Two parallel bars inside a linear actuator pull its two housings together, with a tube between them. They also keep the sliding nut from turning.

Measured from the rear face of the rear housing, the one under the bars' heads, 19.5 mm deep inside its rim:
- 0 to 19 mm: reamed 6 mm hole, its mouth countersunk to 7 mm at 90 degrees
- 19 to 194.5 mm: free span
- 194.5 to 205.5 mm: reamed 6 mm seat in the front housing
- 205.5 to 216.5 mm: M5 thread in that housing

Requirements:
- Pull of 1,500 N in each bar, set from the rear with a key.
- A plastic shoe slides on the bar and may push it sideways with 476 N, anywhere from 44.5 to 149.5 mm.
- Behind the rear face there is room for 8 mm of length, between 15 and 26.5 mm from the actuator's axis. The bar lies 21 mm from that axis.
- Greased, indoors. 6,000 a year.

The side force decides the steel. With both ends held, the worst place is a third of the way along the 175.5 mm span: 4/27 x 476 N x 175.5 mm = 12.4 N m. On a 5.97 mm shank that is 592 MPa, and the pull adds 54 MPa. Class 10.9, with 940 MPa of yield, carries it.

So the bar is a long bolt of 23MnB4: cold headed, thread rolled, hardened, then ground for the shoe. At 6,000 a year heading wastes far less steel than turning down from 10 mm.

It is 215 mm long under the head. The M5 thread takes the last 11.5 mm, and a 1 mm cone leads up to the full shank. The shank thus enters the front seat by 8 mm and keeps bending out of the thread, which sees only about 106 MPa. The head is 10 mm across and 6 mm high, with a 5 mm hexagon socket, and fits the room behind the rear face.

The part in FreeCAD (millimetres):

```python
"""Guide bar. z = 0 is the underside of the head, which bears on the rear housing's rear face; the brief's distances run from there toward -z."""

import math
import FreeCAD as App
import Part
from FreeCAD import Vector

LEAD_IN = 0.5
BAR_D = 6
BAR_PLAY = 0.03
BAR_L = 215
BAR_HEAD_D, BAR_HEAD_H, BAR_KEY, BAR_KEY_DEPTH, BAR_HEAD_R = 10, 6, 5, 3.3, 0.3  # head as ISO 4762 M6
BAR_STUD = 5
BAR_STUD_L = 11.5
BAR_CONE_L = 1


def chamfered(*points):
    """An outline of (diameter, z) points; a third number chamfers that corner."""
    outline = []
    for k, (d, z, *size) in enumerate(points):
        for d2, z2, *_ in (points[k - 1], points[k + 1]) if size else ():
            share = size[0] / math.hypot((d2 - d) / 2, z2 - z)
            outline.append((d + (d2 - d) * share, z + (z2 - z) * share))
        if not size:
            outline.append((d, z))
    return outline


def section(outline):
    """The half section inside an outline, to be revolved about Z."""
    points = [Vector(d / 2, 0, z) for d, z in outline]
    return Part.Face(Part.makePolygon(points + points[:1]))


BAR_OUTSIDE = chamfered(
    (0, -BAR_L), (BAR_STUD, -BAR_L, LEAD_IN), (BAR_STUD, BAR_STUD_L - BAR_L), (BAR_D - BAR_PLAY, BAR_STUD_L + BAR_CONE_L - BAR_L),
    (BAR_D - BAR_PLAY, 0, BAR_HEAD_R), (BAR_HEAD_D, 0), (BAR_HEAD_D, BAR_HEAD_H, LEAD_IN), (0, BAR_HEAD_H))


def hexagon(flats, z=0):
    radius = flats / 2 / math.cos(math.pi / 6)
    points = [Vector(radius * math.cos(k * math.pi / 3), radius * math.sin(k * math.pi / 3), z) for k in range(6)]
    return Part.Face(Part.makePolygon(points + points[:1]))


bar = section(BAR_OUTSIDE).revolve(Vector(0, 0, 0), Vector(0, 0, 1), 360)
bar = bar.cut(hexagon(BAR_KEY, BAR_HEAD_H).extrude(Vector(0, 0, -BAR_KEY_DEPTH)))

result = bar
Part.show(result)
```
